A small stepper motor hangs on this piece, which must shift sideways to tighten a belt and then lock. Take the motor's axis as the datum, looking at its shaft end. The motor has a 22 mm pilot, 2 mm high, and four M2.5 threads on a 23 mm square, only 2.5 mm deep. The housing offers a recess 2 mm deep and 32.8 mm high, from 24.1 mm left to 14.9 mm right, with two M3 threads 18.6 mm left, 13 mm above and below. The belt runs left to a shaft 37.6 mm away and 5.5 mm higher, and needs 8 N in each strand. Two stacked cables, 10 mm high together, pass with their near side 14.7 mm right, centred 3 mm below the axis. The motor's torque is 0.16 N m. The yearly quantity is 3,000.

Everything here is a flat outline with holes, so it is laser cut from 2 mm DC01 steel, tumbled and zinc plated. The thickness fills the recess. It also leaves 2 mm of an M2.5 x 4 screw in the motor's 2.5 mm holes; a thicker plate would lose thread there.

The plate is 37.4 x 32.4 mm. In its recess it can move 0.6 mm away from the belt's other shaft to tighten, and 1 mm toward it to let the belt on. Two slots, 3.4 mm wide with 2 mm between their end centres, allow this past the M3 screws. The 22.3 mm hole centres the motor.

A notch in the left edge, 5 mm wide and 2 mm deep, lies between the belt's strands, where a screwdriver can lever the plate outward. A 1 mm notch on the right keeps the edge off the cables when the plate is fully out.

CAD program (OpenSCAD, mm):

```openscad
// Motor plate.

$fn = 96;

CLEAR = [[2, 2.4], [2.5, 2.9], [3, 3.4], [4, 4.5], [5, 5.5]];
SEAT_R = 2.5;
ROD_AXIS = [-12.5, 24];
BELT_PITCH = 2;
BELT_TEETH = 58;
PULLEY_TEETH = 20;
CENTRES = (BELT_TEETH - PULLEY_TEETH) * BELT_PITCH / 2;
MOTOR_Z = 18.5;
BELT_ANGLE = asin((MOTOR_Z - ROD_AXIS[1]) / CENTRES);
MOTOR_AXIS = [ROD_AXIS[0] + CENTRES * cos(BELT_ANGLE), MOTOR_Z];
MOTOR_PILOT = 22;
MOTOR_HOLES = 23;
MOTOR_PLATE_T = 2;
MOTOR_PLATE_Y = [2, 39.4];
MOTOR_PLATE_H = 32.4;
TENSION_SCREWS = [[6.5, MOTOR_Z - 13], [6.5, MOTOR_Z + 13]];
TENSION = 2;
PRY_W = 5;  // notch in its edge, between the belt's strands, where a screwdriver levers it out
PRY_DEPTH = 2;
CABLE_D = 5;
CABLE_Z = 15.5;

MOTOR_SCREWS = [for (u = [-1, 1], v = [-1, 1]) [u, v] * MOTOR_HOLES / 2];
TENSION_SLOTS = [for (screw = TENSION_SCREWS) screw - MOTOR_AXIS];
PILOT_HOLE_D = MOTOR_PILOT + 0.3;

module rounded_rectangle(size, r) {
    offset(r = r) offset(delta = -r) square(size);
}

module slot(length, d) {
    hull()
        for (x = [-length / 2, length / 2])
            translate([x, 0]) circle(d = d);
}

// About the motor's axis, with a notch for the cables and one to lever at.
module motor_plate_outline() {
    near = MOTOR_PLATE_Y[0] - MOTOR_AXIS[0];
    far = MOTOR_PLATE_Y[1] - MOTOR_AXIS[0];
    low = CABLE_Z - MOTOR_Z - CABLE_D;
    high = CABLE_Z - MOTOR_Z + CABLE_D;
    under = near * tan(BELT_ANGLE) - PRY_W / 2;

    difference() {
        translate([near, -MOTOR_PLATE_H / 2])
            rounded_rectangle([far - near, MOTOR_PLATE_H], SEAT_R);
        // cables, the sloping ends carried on past the edge
        polygon([[far - 1, low], [far + 1, low - 2], [far + 1, high + 2], [far - 1, high]]);
        // lever, its outer rounding clear of the edge
        translate([near - 1, under])
            rounded_rectangle([PRY_DEPTH + 1, PRY_W], 0.5);
    }
}

linear_extrude(MOTOR_PLATE_T)
    difference() {
        motor_plate_outline();
        circle(d = PILOT_HOLE_D);
        for (p = MOTOR_SCREWS)
            translate(p) circle(d = lookup(2.5, CLEAR));
        for (p = TENSION_SLOTS)
            translate(p) slot(TENSION, lookup(3, CLEAR));
    }
```
